A lifting actuator raises a pair of roller arms by pushing on a 16 mm pin. The pin is held at both ends under a 60 mm square steel tube, its axis 85 mm from the tube's face, by two of the pieces you are to design. Between them there must be 27 mm for a bronze roller on the pin. The tube's corners have an 8 mm radius, so its face is flat over 44 mm. The push is up to 6.8 kN for the pair, nearly parallel to the tube's face and square to the tube's length, so it tries to fold the piece over at its root. It comes a few times for each test. At 12 machines a year we need 24.

Each piece is a short cantilever with 3.4 kN at its eye and 85 mm of lever, or 289 N m at the root. I make it from 10 mm S355 plate and give the root the whole 44 mm of flat that the tube offers. The modulus is 10 × 44² / 6 = 3,227 mm³, so the root sees about 90 MPa, comfortable for a welded joint with few lifts. A wider root would hang over the tube's rounded corners, where a fillet weld has nothing square to sit in.

The eye has a 20 mm radius round the 16 mm hole, which leaves 12 mm of metal all round. The pin presses on it with 3,400 / (16 × 10) = 21 MPa. The sides run nearly straight from root to eye.

A laser cuts the whole outline. The hole gets its final size after welding, when the two are reamed in line, since a cut hole would be pulled out of line by the weld and bind the pin.

CAD program (build123d, mm):

```python
"""Arm lug."""

from functools import cache
from build123d import *

FORK_PLATE = 10
BAR = 60
LIFT_DROP = 115
LUG_RADIUS = 20
LUG_ROOT = 44
CLEVIS_PIN = 16


def lug(reach):
    """Its root is welded to a tube; the eye, at the origin, takes a clevis pin."""
    with BuildPart() as part:
        with BuildSketch():
            Circle(LUG_RADIUS)
            Polygon((0, LUG_RADIUS), (-reach, LUG_ROOT / 2), (-reach, -LUG_ROOT / 2), (0, -LUG_RADIUS), align=None)
            Circle(CLEVIS_PIN / 2, mode=Mode.SUBTRACT)
        extrude(amount=FORK_PLATE)
    return part.part


@cache
def make_arm_lug():
    return lug(LIFT_DROP - BAR / 2)


result = make_arm_lug()
```
